Turning this knob raises a torch carriage on its post through a pinion of 7.2 mm pitch radius. The pinion's shaft ends in an 8 mm stub, 14 mm long from a shoulder, with a flat 3 mm from the axis that starts 2 mm out. Carriage weight and friction drag together come to about 100 N. A clamp boss on the carriage reaches 14 mm outboard of the shoulder close beside the shaft, and a gloved finger needs 20 mm behind the grip. It works near spatter, is turned many times a day, and is made at 1,000 a year.

Torque is 100 N x 7.2 mm = 0.72 N m. A head 58 mm across brings that down to 25 N at the rim, easy in a glove, and eight shallow scallops keep the hand from slipping.

Finger room sets the length: an 18 mm neck holds the head 34 mm from the shoulder, which is 20 mm beyond the clamp boss.

I choose an aluminium investment casting. Plastic would suffer from spatter, and turning this shape from 58 mm bar would waste most of it. The head is hollow from behind, with a 5 mm crown and a rim 6.5 mm thick, or about 4 mm at the scallops, so that rim and crown have no thick mass to shrink in casting. The neck is cast solid, 18 mm thick right up to the crown, and freezes last, so the metal must be gated in at its free end to feed it.

The neck is reamed 8 mm to a depth of 18 mm, deeper than the stub, so the knob seats on the shoulder. An M4 set screw 7 mm from that end bears on the flat. It carries the torque without a key and lets the knob come off.

The part in CadQuery (millimetres):

```python
"""Height knob."""

import cadquery as cq

PINION_STUB = 8
BIG_KNOB = (58, 18, 18, 34)

KNOB_BORE_L = 18
KNOB_PIN_Z = 7


def knob_casting(d, high, neck_d, neck):
    base = cq.Workplane("XY", origin=(0, 0, neck))
    grips = base.polarArray(1.17 * d / 2, 22.5, 360, 8).circle(d / 8).extrude(high)
    pocket = base.circle((d - 13) / 2).extrude(high - 5)
    stem = cq.Workplane("XY").circle(neck_d / 2).extrude(neck + high - 1)

    ceiling = neck + high - 5
    neck_root = cq.selectors.BoxSelector(
        (-neck_d, -neck_d, ceiling - 0.5),
        (neck_d, neck_d, ceiling + 0.5),
        boundingbox=True,
    )
    return (
        base.circle(d / 2)
        .extrude(high)
        .faces(">Z")
        .edges()
        .fillet(3)
        .cut(grips)
        .cut(pocket)
        .union(stem)
        .edges(neck_root)
        .fillet(1.5)
    )


def make_knob(*size):
    bore = cq.Workplane("XY").circle(PINION_STUB / 2).extrude(KNOB_BORE_L)
    # a set screw bears on the pinion's flat
    screw = cq.Workplane("XZ").center(0, KNOB_PIN_Z).circle(4 / 2).extrude(size[2])
    return knob_casting(*size).cut(bore).cut(screw)


result = make_knob(*BIG_KNOB)
```
